We need a carrying handle for a 10 kg robotic mower, two on each, 10,000 a year. Usually both are used, but someone will lift the whole 98 N by one.

Datum: ground under the mower's middle; x along, y outward, z up, in mm. The cover offers four flat seats at z 176, at (±126, 104) and (±120, 141). Screws of 4.2 mm come up through them and reach 9.5 mm above. The cover's surface falls from z 194 at x 110 to z 180 at x 146, and the ends should lie flush in it. Below the grip the cover dips to z 164; a gloved hand needs 50 mm. Stay under z 250.

The control board senses a hand on the handle through one of the screws, so touch must reach that screw electrically. It lives in rain and sun.

Sensing a hand through a mounting screw calls for a metal handle. At 10,000 a year, die-cast A380 gives the bow, both feet and the four screw bosses in one shot, with little machining.

The bow is an arch, 4.2 mm thick and about 21 mm wide at the top, which rises to z 245. That leaves about 77 mm below it for fingers at the middle, and about 53 mm at 40 mm to either side, where the cover is higher. With its top at z 225 it would leave only about 35 mm there, 15 mm short of what a gloved hand needs. A gloved grip is still to be tested. Taken as a straight bar on two supports 240 mm apart, 98 N in the middle gives 98 × 240 / 4 = 5,880 N mm. On a section modulus of 61 mm³ that is about 96 MPa, under two thirds of what A380 yields at. Where the bow is steepest, near its feet, it is only about 3 mm thick; but that is 16 mm from a support, where 49 × 16 = 784 N mm on 35 mm³ makes about 22 MPa.

The L-shaped feet spread the two screws at each end, so the handle can't rock. The bosses reach down to the seats and touch before the feet do. Their holes are cast, for thread-forming screws. Silver powder coat protects the rest; boss ends and holes are masked to keep the contact. The top edges have a 1 mm radius for the hand. So have the lower edges, which press on the fingers when the mower is lifted and would hurt if they were sharp.

The part in CadQuery (millimetres):

```python
"""Handle."""

import math
import cadquery as cq

BOW_Y, BOW_WIDTH, BOW_TOP, BOW_T, BOW_FALL = 133, 23, 245, 4.2, 5.5
FOOT_HEEL, FOOT_TOE = (110, 194), (146, 180)  # x, z of the foot's top face
FOOT_PLAN = [(109.5, BOW_Y), (116, 92.5), (138.5, 95), (132, 138), (127, BOW_Y + BOW_WIDTH)]
HANDLE_SCREWS = [(126, 104), (120, 141)]
HANDLE_SEAT = 176
HANDLE_BOSS_R = 5


def slope(degrees):
    return math.tan(math.radians(degrees))


def cone(radius, z0, z1, draft, at):
    """A round boss or hole from z0, where it has that radius, narrowing toward z1."""
    high = abs(z1 - z0)
    return cq.Solid.makeCone(radius, radius - high * slope(draft), high, cq.Vector(*at, z0), cq.Vector(0, 0, z1 - z0))


def above_bow(drop):
    """All that lies above the handle's top face, lowered by drop."""
    (hx, hz), (tx, tz) = FOOT_HEEL, FOOT_TOE
    lower = drop * math.hypot(1, (hz - tz) / (tx - hx))
    way = cq.Vector(0, 1, -slope(BOW_FALL))
    outline = (
        cq.Workplane("XY")
        .moveTo(-hx, hz - lower)
        .threePointArc((0, BOW_TOP - drop), (hx, hz - lower))
        .lineTo(tx, tz - lower)
        .lineTo(tx + 14, tz - lower - 2)
        .lineTo(tx + 14, 260)
        .lineTo(-tx - 14, 260)
        .lineTo(-tx - 14, tz - lower - 2)
        .lineTo(-tx, tz - lower)
        .close()
        .val()
    )
    side = cq.Face.makeFromWires(outline)
    side = side.fillet2D(45, [v for v in side.Vertices() if abs(abs(v.X) - hx) < 0.01])
    plane = cq.Plane(cq.Vector(0, BOW_Y, 0) - way * 60, (1, 0, 0), (0, -1, 0))
    return cq.Solid.extrudeLinear(side.moved(cq.Location(plane)), way * 110)


def grown(corners, by):
    """The corners of an outline that runs counter-clockwise, moved outward."""
    points = [cq.Vector(*c) for c in corners]
    normals = [cq.Vector(b.y - a.y, a.x - b.x).normalized() for a, b in zip(points, points[1:] + points[:1])]
    return [(p + (m + n) * (by / (1 + m.dot(n)))).toTuple()[:2] for p, m, n in zip(points, normals[-1:] + normals, normals)]


def handle_plan(grow, draft):
    """The handle's outline from above, as a drafted prism."""
    corners = [*FOOT_PLAN, *[(-x, y) for x, y in FOOT_PLAN[::-1]]]
    wires = []
    for z, by in ((170, grow), (250, grow - 80 * slope(draft))):
        outline = cq.Workplane("XY").polyline(grown(corners, by)).close().val()
        plan = cq.Face.makeFromWires(outline)
        plan = plan.fillet2D(1.6, [v for v in plan.Vertices() if BOW_Y - 10 < v.Y < BOW_Y + 2 and abs(v.X) < 120])
        plan = plan.fillet2D(9 + by, [v for v in plan.Vertices() if v.Y > BOW_Y + 3])
        plan = plan.fillet2D(2.2 + by, [v for v in plan.Vertices() if v.Y < 100])
        wires.append(plan.outerWire().moved(cq.Location(cq.Vector(0, 0, z))))
    return cq.Workplane(obj=cq.Solid.makeLoft(wires, True))


def handle_screws():
    return [(sx * x, y) for x, y in HANDLE_SCREWS for sx in (1, -1)]


def rim(faces):
    """The edges around a group of faces, without those between them."""
    return [e for f in faces for e in f.Edges() if sum(any(e.isSame(o) for o in g.Edges()) for g in faces) == 1]


handle = handle_plan(0, 0.7).cut(above_bow(0)).intersect(above_bow(BOW_T))
for way in (1, -1):  # the top edges, then the lower ones, which press on the fingers
    skin = [f for f in handle.faces().vals() if f.normalAt().z * way > 0.5]
    handle = handle.newObject(rim(skin)).fillet(1)
for x, y in handle_screws():
    under = (
        FOOT_HEEL[1]
        - (abs(x) - FOOT_HEEL[0]) * (FOOT_HEEL[1] - FOOT_TOE[1]) / (FOOT_TOE[0] - FOOT_HEEL[0])
        - (y - BOW_Y) * slope(BOW_FALL)
        - BOW_T
    )
    boss_r = HANDLE_BOSS_R + (under + 2.5 - HANDLE_SEAT) * slope(1.5)
    handle = handle.union(cq.Workplane(obj=cone(boss_r, under + 2.5, HANDLE_SEAT, 1.5, (x, y))))
    handle = handle.cut(cone(1.9, HANDLE_SEAT, under + 1.5, 1.5, (x, y)))

result = handle.cut(above_bow(0))
```
